A disc brake sits on top of a bearing frame and needs a bracket that keeps it from turning. This is the bracket's lowest piece, flat on the frame's top plate.

From the brake's axis: a round stand, 130 across and 32 high, rests on the same plate and must pass through. Four M10 screws with 16 mm heads, already there for the bearing housing, can hold the piece. They are on a 150 circle, at 22.5° and 67.5° to either side of straight ahead. A bar 28 high and 28 wide is bolted on top with two M8, 104 ahead and 69 to either side; it must finish level with the stand. Ahead of the axis, the frame's plate ends no more than 103 from it. The brake's torque reaches 260 N m. Make 120 a year.

Stand and bar fix the thickness: 32 less 28 is 4 mm. A flat laser-cut S355 piece is enough. At 260 N m each M10 takes 260/(4 × 0.075) = 0.87 kN, or 22 MPa on the edge of its hole.

The outline runs from 5 mm ahead of the axis to 121, and 86 to either side. A 130.6 mm opening clears the stand. Since the piece stops short of the axis, the opening is a bay and not a closed hole. It leaves two legs about 20 mm wide, which carry the outer housing screws.

The two 9 mm holes for the bar lie 125 mm from the axis. That is beyond the frame's plate, so their nuts go on from below. The blank is tumbled and blackened.

The model, in OpenSCAD:

```openscad
// Brake foot.

$fn = 96;

EIGHT = [for (k = [0:7]) 22.5 + 45 * k];
HOUSING_PCD = 150;
BRAKE_FOOT_T = 4;
BRAKE_FRONT = -118;
BRAKE_REAR = -5;
BRAKE_W = 166;
BAR = 28;
BAR_X = -104;
BAR_BOLT = 69;
BRAKE_FOOT_RIM = 3;
STAND_D = 130;

FOOT_SCREW_ANGLES = [for (a = EIGHT) if (90 < a && a < 270) a];

function polar(diameter, angle) = diameter / 2 * [cos(angle), sin(angle)];

module bracket_plan(rim = 0) {
    front = BRAKE_FRONT - rim;
    side = BRAKE_W / 2 + rim;
    front_r = BAR / 2 - rim;
    rear_r = 4;
    hull()
        for (s = [-1, 1]) {
            translate([front + front_r, s * (side - front_r)]) circle(front_r);
            translate([BRAKE_REAR - rear_r, s * (side - rear_r)]) circle(rear_r);
        }
}

module foot() {
    linear_extrude(BRAKE_FOOT_T)
        difference() {
            bracket_plan(BRAKE_FOOT_RIM);
            circle(STAND_D / 2 + 0.3, $fn = 288);
            for (a = FOOT_SCREW_ANGLES)
                translate(polar(HOUSING_PCD, a)) circle(d = 10.5);
            for (y = [-BAR_BOLT, BAR_BOLT])
                translate([BAR_X, y]) circle(d = 9);
        }
}

foot();
```
